Balls of 40 mm fall into a duct and are pushed forward into a barrel; this is the duct's lower half. Datum: the barrel's axis, which lies in the joint with the upper half; y to the rear, z up.

- Balls drop at y = 15. The pusher passes just above the joint.
- The barrel's 49 mm spigot turns by hand in both halves. It ends at y = −17.2, its shoulder bears at y = −31 and its bore starts 43.2 across.
- Three M4 screws clamp both halves to posts whose tops are at z = −3: (−30, −4.5), (30, −4.5), (30, 27).
- The upper half has locating holes, 2.7 across and 2.3 deep, at (−27, −11) and (28, 9).
- An M5 nut, 8 across flats and 4.7 thick, sits half in each half at y = −21, x = −28.5 to −33.2. Its hand screw locks the barrel and pushes the nut outward with 300 N.
- A spindle end, 12 across, stands under the origin at z = −26.7.

2,000 a year; tools have no side cores.

Everything opens toward the joint, so the piece leaves a straight-opening mould without side cores. I use PA6 with 30% glass, because the lock's 300 N stays on for weeks and an unfilled plastic would creep more.

The trough has a radius of 21.25 mm, 1.25 more than the ball's, and a domed rear end that stops the ball under its drop. The barrel's bore starts wider still, so the ball meets no step. Walls are 2.5 mm, which leaves 2.9 mm above the spindle.

In front the seat has a radius of 24.6 mm, 0.1 mm round the spigot, with a 3.5 mm wall and a flat end face for the shoulder. The nut's pocket has 3.8 mm of material outside it to take the lock's push.

A 3 mm flange fills the space from the joint to the posts and reaches out to the three screws. Two pegs, 2.5 mm across and 2 mm high, line up the halves.

The model, in CadQuery:

```python
"""Lower duct."""

import math
import cadquery as cq

DROP_Y = 15
DUCT_R, DUCT_WALL, DUCT_FLANGE, SEAT_R, SEAT_WALL, SEAT_FRONT, SEAT_BACK = 21.25, 2.5, 3, 24.6, 3.5, -31, -16.7
DUCT_SCREWS = [(-30, -4.5), (30, -4.5), (30, 27)]
DUCT_PEGS = [(-27, -11), (28, 9)]
LOCK_Y = -21
LOCK_NUT_X = -28.5
DRAFT = 1  # upright walls lean so that they leave the mould


def half_round(r, y0, y1):
    """Half a cylinder along y, below the split, with drafted ends."""
    whole = cq.Workplane("XZ", origin=(0, y1 + 1, 0)).circle(r).extrude(y1 - y0 + 2)
    room = (
        cq.Workplane("XY", origin=(0, (y0 + y1) / 2, 0))
        .rect(2 * (r + 5), y1 - y0)
        .extrude(r + 1, taper=0.6)
        .mirror("XY")
    )
    return whole.intersect(room)


def trough(r, y0):
    """A round along y with a domed end, in which the fallen ball lies."""
    end = DROP_Y + r - 0.5
    return (
        cq.Workplane("YZ")
        .moveTo(y0, 0)
        .lineTo(y0, r)
        .lineTo(end - (r - 1), r)
        .tangentArcPoint((end, 1), relative=False)
        .lineTo(end, 0)
        .close()
        .revolve(360, (0, 0), (1, 0))
    )


# flange, barrel seat and the lock nut's housing
flange = (
    cq.Sketch()
    .polygon([(-37.5, -27.2), (37.5, -27.2), (37.5, 1), (36, 33), (11, 33), (11, 1), (-37.5, 1), (-37.5, -27.2)])
    .vertices("<X or >X or >>X[-2]")
    .fillet(3)
)
seat = half_round(SEAT_R + SEAT_WALL, SEAT_FRONT - 1, SEAT_BACK + DUCT_WALL).intersect(
    cq.Workplane("XY", origin=(0, SEAT_FRONT, 0)).box(80, -SEAT_FRONT, 80, centered=(True, False, True))
)  # its front is flat, for the barrel's shoulder
housing = (
    cq.Workplane("XY", origin=(-29.5, LOCK_Y, 0))
    .placeSketch(cq.Sketch().rect(15, 12.4).vertices().fillet(2))
    .extrude(7, taper=DRAFT)
    .mirror("XY")
)
shell = trough(DUCT_R + DUCT_WALL, SEAT_BACK).intersect(
    cq.Workplane("XY", origin=(0, 10, -20)).box(80, 100, 40)
)

# the barrel's seat, the lock's pocket and the screw holes
lock = cq.Workplane(cq.Plane(origin=(LOCK_NUT_X, LOCK_Y, 0), xDir=(0, 0, 1), normal=(-1, 0, 0)))
pocket = lock.polygon(6, 2 * 4.1 / math.cos(math.pi / 6)).extrude(4.9).translate((0.2, 0, 0))  # for an M5 nut
lock_bore = lock.circle(5.4 / 2).extrude(20).translate((8, 0, 0))
screws = cq.Workplane("XY").pushPoints(DUCT_SCREWS).circle(4.5 / 2).extrude(DUCT_FLANGE, both=True)
pegs = cq.Workplane("XY").pushPoints(DUCT_PEGS).circle(2.5 / 2).extrude(2)

result = (
    cq.Workplane("XY")
    .placeSketch(flange)
    .extrude(-DUCT_FLANGE)
    .union(seat)
    .union(housing)
    .union(shell)
    .cut(trough(DUCT_R, SEAT_BACK - 2))
    .cut(half_round(SEAT_R, SEAT_FRONT - 2, SEAT_BACK))
    .cut(pocket)
    .cut(lock_bore)
    .cut(screws)
    .union(pegs)
)
```
